- Closes a long side of the lower half of a black novelty box, 144 long. The lid's skirts come down on its rim.
- Datum: middle of the wall, level with the floor's underside. The floor's top is at height 3, the rim at 45.
- The floor offers two open notches, 10.3 wide and 3 deep, centred at ±10. An M3 x 10 screw comes up between them, its head bearing at height 0.
- An end wall meets the inner face at each end. It brings tabs 10 wide and 3 thick at heights 14 and 34, and a nut for an M3 screw from outside at height 24, 1.5 from the end.
- A battery holder passes 0.3 from the inner face, from height 9 upward.
- Handling loads only, indoors.
- Two per box, 6,000 a year.

The holder decides where the nut goes. An M3 nut is 6.35 over its corners, so in a 3 mm wall it stands about 1.7 out of each face, far more than the 0.3 available. I seat it at height 6 in a pocket 2.6 high. The nut ends at 8.4, below the holder.

The pocket is 5.7 wide, so the 5.5 nut can't turn. The channel is 3.2 wide and runs up to 11.5, which leaves room beyond the tip of the 10 mm screw. Two tabs 10 wide beside it take the side load off the screw.

Each end has two open notches 10.3 wide for the end wall's tabs, and a screw notch between them. The outline is the same left and right, so one piece serves both sides of the box.

It is laser-cut from 3 mm black acrylic. All its features are through cuts, so it needs no second operation.

The model, in build123d:

```python
"""Long wall."""

from build123d import *

SHEET = 3
LENGTH = 144
TRAY_HEIGHT = 45
WALL_MID = (SHEET + TRAY_HEIGHT) / 2
TAB, TAB_PITCH = 10, 20
PLAY = 0.3  # of a tab in its notch
CHANNEL, CHANNEL_DEPTH = 3.2, 11.5
POCKET, POCKET_DEPTH, NUT_SEAT = 5.7, 2.6, 6
ON_EDGE = (Align.CENTER, Align.MIN)


def tabs(width=TAB, pitch=TAB_PITCH):
    with BuildSketch() as sketch:
        with GridLocations(pitch, 0, 2, 1):
            Rectangle(width, SHEET, align=ON_EDGE)
    return sketch.sketch


def t_slot():
    with BuildSketch() as sketch:
        Rectangle(CHANNEL, CHANNEL_DEPTH, align=ON_EDGE)
        with Locations((0, NUT_SEAT)):
            Rectangle(POCKET, POCKET_DEPTH, align=ON_EDGE)
    return sketch.sketch


def screw_notch():
    with BuildSketch() as sketch:
        SlotCenterToCenter(SHEET, CHANNEL, rotation=90)
    return sketch.sketch


def edge(x, y, inward):
    """A joint's place on a panel; inward is 0 for +Y, 90 for -X, 180 for -Y and 270 for +X."""
    return Location((x, y, 0), inward)


with BuildPart() as wall:
    with BuildSketch():
        with Locations((0, WALL_MID)):
            Rectangle(LENGTH, TRAY_HEIGHT - SHEET)
        add(tabs())
        add(t_slot(), mode=Mode.SUBTRACT)
        with Locations(edge(LENGTH / 2, WALL_MID, 90), edge(-LENGTH / 2, WALL_MID, 270)):
            add(tabs(TAB + PLAY), mode=Mode.SUBTRACT)
            add(screw_notch(), mode=Mode.SUBTRACT)
    extrude(amount=SHEET)

result = wall.part
```
